- Three operating devices sit side by side on the nose of a warehouse robot: an emergency stop, a power button and a key switch. This part is the face they stand on.
- Behind it lies a plastic cover, 3 mm thick, with three 22.5 mm holes in a row, 50 mm apart.
- The cover is flat there: 250 mm wide, and from 50 mm below the row to 70 mm above it.
- The devices are standard 22 mm types, each with a nut behind. The stop button's head is 40 mm across, and it accepts panels up to 8 mm thick.
- People hit the stop button hard.
- 300 a year, for dry indoor use.

A hard blow on the stop button would flex a bare 3 mm plastic wall, so a steel face spreads it. The panel is 2 mm DC01, laser-cut and powder-coated.

Steel and plastic together are 5 thick, within the 8 that the stop button accepts. The devices' own nuts clamp the panel to the cover, so it needs no screws.

Its three holes are 22.3, the standard size for such devices, at the cover's spacing of 50. The cover's holes are slightly larger, so the steel locates the devices.

At 164 x 90 the panel reaches 32 beyond the outer centres, which leaves 12 of border outside the stop button's head. It stays within the flat on all sides. The corners are rounded to 6.

The coat is near-black, but ISO 13850 asks for yellow behind an emergency stop's red head. So a yellow self-adhesive disc, 60 across and 0.5 thick with a 22.5 hole, is stuck on under the stop button before the devices go in. It shows 10 all round the head, ends 2 inside the panel's edge, stays 5 clear of the power button's 30 mm head, and brings the stack there to 5.5, still within 8. The disc is bought, so the model shows the steel alone.

The model, in CadQuery:

```python
"""Control panel."""

import cadquery as cq

PANEL_T = 2
BUTTON_STEP, BUTTON_HOLE = 50, 22.3  # IEC 60947-5-1 panel holes

BUTTONS = [(k * BUTTON_STEP, 0) for k in (-1, 0, 1)]  # the stop button comes first, on a bought yellow disc 60 across

panel = (
    cq.Workplane("XY")
    .box(164, 90, PANEL_T, centered=(True, True, False))
    .edges("|Z")
    .fillet(6)
)
panel = panel.cut(
    cq.Workplane("XY").pushPoints(BUTTONS).circle(BUTTON_HOLE / 2).extrude(PANEL_T)
)

result = panel
```
